- Carries used grinding water from under the spray pan to the rear of the machine, where the site's drain for 38 mm tube is connected.
- Datum: the corner of a rubber elbow under the pan; distances run rearward.
- The pipe's axis starts at the datum and falls by 0.6°, about 1 in 95.
- Elbow: its socket for 38.1 mm tube lies from 30 to 55 mm.
- Rear plate: from 739 to 743 mm, with a grommet for the pipe; its lip ends at 745 mm. The site's hose is clipped on behind it.
- Nothing may stand out past the rear face at 780 mm.
- Room: a tunnel from 45 to 464 mm, its ceiling 24 mm above the datum; cross tubes near 485 and 749 mm, their tops 32 mm below it.
- It is fitted from the rear, with the machine assembled.
- Flow: four water lines of up to 5 L/min each, with silicon slurry, no pressure.
- Yearly need: 50.

With a fall of only 1 in 95, any sag would hold slurry. I therefore use one straight, stiff tube instead of a hose. It also slides in from the rear through the grommet.

- **Section:** 38.1 mm outside, as elbow and site need, with a 1.5 mm wall. The 35.1 mm bore runs just full at A·R^⅔·√S / n = 9.7 × 10⁻⁴ × 0.0425 × 0.102 / 0.011 = 0.00038 m³/s, or 23 L/min. The four lines give 20 L/min at most. The margin is small, so it is to be tested.
- **Length 749 mm:** the tube fills the elbow's 25 mm socket and ends 1 mm inside the rear face. Behind the grommet, 34 mm remain for the site's hose and its clip. Under the pipe, the cross tube leaves only 32 − 8 − 19 = 5 mm there, so the hose's wall may be 4 mm at most, and the clip's screw must not face down.

The material is 304 tube, because water and slurry pass through it daily. Both ends are plain saw cuts; rubber and clips seal on the outside.

The model, in CadQuery:

```python
"""Drain pipe. z = 0 is its upper end, 30 mm along its axis from the brief's datum; z runs down the pipe."""

import cadquery as cq

DEPTH = 1700
DRAIN_D = 38.1
DRAIN_AT = (120, 920, 706)
ELBOW_R = 30
PIPE_WALL = 1.5


def make_ring(bore, d, high):
    return cq.Workplane("XY").circle(d / 2).circle(bore / 2).extrude(high)


d = DRAIN_D
length = DEPTH - DRAIN_AT[1] - ELBOW_R - 1

result = make_ring(d - 2 * PIPE_WALL, d, length)
```
